Each end of a nail machine's crankshaft drives a side shaft at right angles, which works the cutters and cams. This is the gear on the crankshaft. Datum: the point where the two axes cross; z runs along the crankshaft toward its middle.

- Mating gear: same speed, 30 straight teeth of module 4, pressure angle 20°, face 22 mm. Backlash of the pair: 0.3 mm.
- Shaft: 59.98 mm in diameter, with a shoulder at z 90.
- Key: 18 mm wide, from z 51 to 87, standing 4 mm out of the shaft.
- Timing: the side shafts are timed by their keys alone, so a tooth must stand on the key's centre line.
- Load: 90 N m at peak, an estimate still to be tested, at 763 rpm for 4,000 hours a year. Oil drips onto the mesh.
- Two per machine, 240 a year.

Equal speeds at a right angle call for a mitre gear with 30 teeth, like its partner. At the middle of the face the pitch radius is 52 mm, so the teeth carry 90 / 0.052 = 1.7 kN.

They do so once a turn for years, hence 16MnCr5: a hard case against wear over a tough core. The blank is turned, and the teeth are cut on a five-axis mill. After hardening the bore is ground, which restores its fit on the shaft.

Straight bevel teeth push the gear away from the crossing point, here with 1.7 × tan 20° × sin 45° = 0.44 kN. The hub ends at z 90, so this thrust goes into the shaft's shoulder. An M8 set screw above the key only keeps the gear from creeping back.

The 88 mm hub leaves 9.6 mm of metal over the keyway. The keyway's corners are rounded to 0.76 mm, since sharp ones could crack in hardening. One tooth is centred on it for the timing.

Sharp corners at the tooth roots could crack too, in hardening or under the load of each turn. So both corners at the floor of every gap are rounded to 0.8 mm, which clears the partner's tips.

The model, in CadQuery:

```python
"""Crank gear."""

import math
import cadquery as cq

KEY = (18, 11, 7, 4.4)  # DIN 6885: width, height, depth in shaft, in hub
KEYWAY_R = 0.76
ROOT_R = 0.8  # both corners at the floor of a tooth gap, the same from end to end
GEAR_SEAT_D = 60
MODULE, TEETH, FACE_W, BACKLASH, GEAR_BACK, GEAR_SCREW = 4, 30, 22, 0.3, 90, 79
CRANK_GEAR_HUB = 88
SIDES = (-1, 1)  # the two flanks of a gap


def tooth_gap(size):
    """The gap between two teeth of a mitre gear on its back cone, scaled toward the apex."""
    r = MODULE * TEETH / 2
    cone = r * math.sqrt(2)
    slope = math.radians(20)
    base = cone * math.cos(slope)

    def flank(radius, side):
        pressure = math.acos(base / radius)
        half = (math.pi * MODULE + BACKLASH) / 4 / cone + math.tan(pressure) - pressure - math.tan(slope) + slope
        return size * (radius * math.cos(half) - cone), size * side * radius * math.sin(half)

    left, right = ([flank(cone + k * MODULE, side) for k in (-1.2, 0, 1.2)] for side in SIDES)
    plane = cq.Plane(origin=(size * r, 0, size * r), xDir=(1, 0, -1), normal=(1, 0, 1))
    section = cq.Face.makeFromWires(
        cq.Workplane(plane)
        .moveTo(*left[0])
        .threePointArc(left[1], left[2])
        .lineTo(*right[2])
        .threePointArc(right[1], right[0])
        .close()
        .val()
    )
    floor = sorted(section.Vertices(), key=lambda v: v.X - v.Z)[:2]  # the corners at the tooth roots
    return section.fillet2D(ROOT_R, floor).outerWire()


TOE = 1 - FACE_W * math.sqrt(2) / (MODULE * TEETH)

bore = GEAR_SEAT_D
hub_d = CRANK_GEAR_HUB
first_gap = 180 / TEETH
r, rise = MODULE * TEETH / 2, MODULE / math.sqrt(2)

blank = (
    cq.Workplane("XZ")
    .moveTo(0, TOE * (r + 5))
    .lineTo(TOE * (r - 5), TOE * (r + 5))
    .lineTo(TOE * (r + rise), TOE * (r - rise))
    .lineTo(r + rise, r - rise)
    .lineTo(r - 8, r + 8)
    .lineTo(hub_d / 2 + 2, r + 8)
    .tangentArcPoint((-2, 2))
    .lineTo(hub_d / 2, GEAR_BACK)
    .lineTo(0, GEAR_BACK)
    .close()
    .revolve(360, (0, 0, 0), (0, 1, 0))
)

gap = cq.Solid.makeLoft([tooth_gap(TOE - 0.02), tooth_gap(1.02)], True)
gaps = (
    cq.Workplane("XY")
    .polarArray(0, first_gap, 360, TEETH)
    .eachpoint(lambda loc: gap.moved(loc))
)

keyway = (
    cq.Workplane("XY")
    .box(bore / 2 + KEY[3], KEY[0], GEAR_BACK, centered=(False, True, False))
    .edges("|Z")
    .fillet(KEYWAY_R)
)
keyed_bore = cq.Workplane("XY").circle(bore / 2).extrude(GEAR_BACK).union(keyway)
screw_hole = cq.Workplane("YZ").center(0, GEAR_SCREW).circle(8 / 2).extrude(hub_d)

result = blank.cut(gaps).cut(keyed_bore).cut(screw_hole)
```
